Between hub motor and tyre of a robot mower's rear wheel sits this piece. Measure along the axle from the outer face of the hub's flange, positive outward. The flange is 161 across and has five holes for 3.9 mm screws on a 151 circle, driven from inboard. The hub's drum, up to 140 across, ends at 26, and a 39 mm centre boss at 29. The tyre's bore is 178 as moulded and wants about 2% of stretch; it seats from -6.5 to 33.5 and has ten slots, 3 wide, out to 185 diameter. A wheel cover, 186 across, closes the outer end at 33.5; its five bosses for 2.9 mm screws, driven from inboard, end at 26 on a 153 circle. The wheel passes 12 N m at peak and carries up to 158 N, or 474 N in a shock, in wet grass and over stones. The mower has two, so 60,000 a year.

Torque, shocks and a warm motor inside ask for a stiff plastic; PA6-GF30 gives that, and one moulding replaces a pressed and welded rim.

The barrel is 182 across with a wall of about 3 mm, which stretches the tyre by 2.2%. Friction alone may fail when wet, so ten keys, 2.9 wide, enter the tyre's slots: 12 N m at 91 mm is 132 N, or 13 N each. A 186 mm flange at the inner end stops the tyre there, and the wheel cover stops it at the other.

The web lies at 23 to 26, just where the cover's bosses end. From it five bosses reach 23 mm back to the hub's flange, each with a rib to the barrel; at peak torque each screw point passes 32 N. Toward the middle the web steps out to clear the drum by 0.5, and its hole fits round the hub's boss with 0.3 to spare, which centres the rim for the screws.

The model, in CadQuery:

```python
"""Rim. z runs outward along the axle; the outer face of the hub's flange, the brief's zero, lies at z = 182."""

import math
import cadquery as cq

WALL = 3
FINE_DRAFT = 0.6
CORNER_R = WALL / 2
FINE_R = 1
# thread-forming screws for plastics, and their holes
LARGE_PILOT, LARGE_BOSS = 3.1, 8.4
SMALL_CLEAR = 3.3
TYRE_IN = 173.5
RIM_R = 91
COVER_R = 93
COVER_EDGE = 215.5
RIM_WEB = 205
RIM_DISH = 208.5
RIM_SCREW_R = 75.5
RIM_KEYS = 10
HUB_FLANGE = 182


def lean(height, draft=FINE_DRAFT):
    """How far a drafted wall moves in over that height."""
    return abs(height) * math.tan(math.radians(draft))


def rib(r0, r1, thickness, z0, z1):
    """A drafted rib along X from radius r0 to r1, that thick at its root z0."""
    inset = lean(z1 - z0)
    return (
        cq.Workplane("XY", origin=((r0 + r1) / 2, 0, z0))
        .rect(r1 - r0, thickness)
        .workplane(offset=z1 - z0)
        .rect(r1 - r0 - 2 * inset, thickness - 2 * inset)
        .loft(ruled=True)
    )


def rounded_section(points):
    """Half of a round piece's section, from (radius, z) or (radius, z, rounding) points, to be revolved about Z.
    The first point stays sharp."""
    corners = [cq.Vector(p[0], p[1], 0) for p in points]
    section = cq.Workplane("XZ").moveTo(*points[0][:2])
    for k in range(1, len(points)):
        tip = corners[k]
        if len(points[k]) == 2:
            section = section.lineTo(tip.x, tip.y)
            continue
        r = points[k][2]
        come = (tip - corners[k - 1]).normalized()
        go = (corners[(k + 1) % len(corners)] - tip).normalized()
        half = come.getAngle(go) / 2
        reach = r * math.tan(half)
        start, end = tip - come * reach, tip + go * reach
        middle = tip + (go - come).normalized() * (r / math.cos(half) - r)
        section = section.lineTo(start.x, start.y).threePointArc((middle.x, middle.y), (end.x, end.y))
    return section.close()


def boss(pilot_d, boss_d, r, tip, root):
    """A boss for a thread-forming screw, cored down to the wall that it stands on."""
    height, at = root - tip, cq.Vector(r, 0, tip)
    body = cq.Solid.makeCone(boss_d / 2, boss_d / 2 + lean(height), height, at)
    core = cq.Solid.makeCone(pilot_d / 2, pilot_d / 2 - lean(height), height, at)
    return cq.Workplane(obj=body.cut(core))


web = RIM_WEB + WALL
rim = rounded_section([
    (RIM_R - 3, TYRE_IN), (COVER_R, TYRE_IN), (COVER_R, TYRE_IN + 2), (RIM_R, TYRE_IN + 2, FINE_R),
    (RIM_R - 0.45, COVER_EDGE), (RIM_R - 3.2, COVER_EDGE), (RIM_R - 3.4, web, CORNER_R), (72.8, web, FINE_R),
    (69.3, RIM_DISH + WALL), (19.7, RIM_DISH + WALL), (19.8, RIM_DISH), (67.8, RIM_DISH, CORNER_R),
    (71, RIM_WEB), (RIM_R - 3.4, RIM_WEB, CORNER_R),
]).revolve(360, (0, 0), (0, 1))

key = rib(RIM_R - 2, RIM_R + 1.4, 2.9, TYRE_IN + 2, COVER_EDGE)
for angle in range(0, 360, 360 // RIM_KEYS):
    rim = rim.union(key.rotate((0, 0, 0), (0, 0, 1), angle))

screw_boss = boss(LARGE_PILOT, LARGE_BOSS, RIM_SCREW_R, HUB_FLANGE, RIM_WEB)
boss_rib = rib(RIM_SCREW_R + 3, RIM_R - 2, 2.2, RIM_WEB, HUB_FLANGE + 2)
for angle in range(0, 360, 72):
    rim = rim.union(screw_boss.rotate((0, 0, 0), (0, 0, 1), angle))
    rim = rim.union(boss_rib.rotate((0, 0, 0), (0, 0, 1), angle))

wheel_cover_screws = (
    cq.Workplane("XY", origin=(0, 0, RIM_WEB))
    .polarArray(RIM_SCREW_R + 1, -29, 360, 5)
    .circle(SMALL_CLEAR / 2)
    .extrude(WALL)
)
rim = rim.cut(wheel_cover_screws)

result = rim
```
